This sliding block drives a syringe's plunger with up to 280 N over 131 mm of travel; 400 are needed a year, and it may be 25.9 mm long along the rods. From the lead screw's axis, two 6 mm rods run at y = ±29 in pressed-in bushes, 8 mm outside and 6 mm long; a bush of 10 mm outside rides on the screw, and a 12 mm round half nut enters from the front and reaches 21.5 mm behind the axis when its button is pressed. The deck is 12 mm below the axis; plunger discs up to 50 mm across are centred 21 to 40 mm above it, and a bent sheet retainer with a 3.4 mm inner bend radius lies on the block's top under an M4 knob, closes to 1 mm from the pushing face, and has its bend only beyond y = ±25.

Off-centre thrust is the main problem: the higher the block pushes, the harder its bushes bind. I stop the top 33 mm above the axis. That reaches 18 mm up a 50 mm disc, whose centre is higher still, and keeps the lever short.

The block is 25 mm long, with a bush at each end of each rod bore, 19 mm between centres. With friction of 0.11 the screw must then supply about 387 N for 280 N at the plunger. A width of 72 mm leaves 3 mm outside the 8 mm rod bores, and the underside clears the deck by 1 mm.

The nut's 12 mm bore is blind. Its floor, 21.5 mm behind the axis, stops the pressed nut and leaves 3.5 mm of wall to the rear rod's bore.

Two rebates, 2.5 mm deep, at the top corners of the pushing face make room for the retainer's bend. The block is milled from 6061 and anodised, with all three bush bores cut in one set-up.

CAD program (CadQuery, mm):

```python
"""Pusher. The origin lies on the lead screw's axis, in the middle of the block."""

import cadquery as cq

SHEET = 1.52
CASE_H = 83.5
FOOT_H = 8
CASE_Z = FOOT_H + SHEET
DECK_Z = CASE_Z + CASE_H
AXIS_H = 12
AXIS_Z = DECK_Z + AXIS_H
ROD_Y = (-29, 29)
TAP_DRILL_M4, TAP_DEEP, DRILL_DEEP = 3.3, 12, 15
PUSHER_L = 25
PUSHER_W = 72
PUSHER_H = 44
PUSHER_R = 5
PUSHER_LIFT = 1
PUSHER_TOP = DECK_Z + PUSHER_LIFT + PUSHER_H
BUSH_D = 8
SCREW_BUSH = (8, 10)  # rides on the crests beside the half nut, so that the screw cannot bow out of mesh
REBATE, REBATE_Y, REBATE_R = 2.5, 25, 6.35  # room for the retainer's bend
NUT_D = 12
NUT_BACK = 19.5
RELEASE = 2


def blind_hole(d=4, thread=TAP_DEEP, drill_d=TAP_DRILL_M4, drill=DRILL_DEEP):
    """A tapped hole that goes down from z = 0."""
    return cq.Workplane("XY").circle(d / 2).extrude(-thread).union(
        cq.Workplane("XY").circle(drill_d / 2).extrude(-drill)
    )


pusher = (
    cq.Workplane("XY", origin=(0, 0, PUSHER_LIFT - AXIS_H))
    .box(PUSHER_L, PUSHER_W, PUSHER_H, centered=(True, True, False))
    .edges("|X and >Z")
    .fillet(PUSHER_R)
)
rebates = (
    cq.Workplane("YZ", origin=(PUSHER_L / 2, 0, 0))
    .pushPoints([(side * 2 * REBATE_Y, PUSHER_TOP - AXIS_Z - REBATE + REBATE_R) for side in (-1, 1)])
    .slot2D(2 * REBATE_Y + 2 * REBATE_R, 2 * REBATE_R)
    .extrude(-REBATE)
)
screw_hole = cq.Workplane("YZ").circle(SCREW_BUSH[1] / 2).extrude(PUSHER_L, both=True)
rod_holes = (
    cq.Workplane("YZ")
    .pushPoints([(y, 0) for y in ROD_Y])
    .circle(BUSH_D / 2)
    .extrude(PUSHER_L, both=True)
)
nut_hole = (
    cq.Workplane("XZ", origin=(0, -PUSHER_W / 2, 0))
    .circle(NUT_D / 2)
    .extrude(-(PUSHER_W / 2 + NUT_BACK + RELEASE))
)

result = (
    pusher.cut(rebates)
    .cut(screw_hole)
    .cut(rod_holes)
    .cut(nut_hole)
    .cut(blind_hole().translate((0, 0, PUSHER_TOP - AXIS_Z)))
)
```
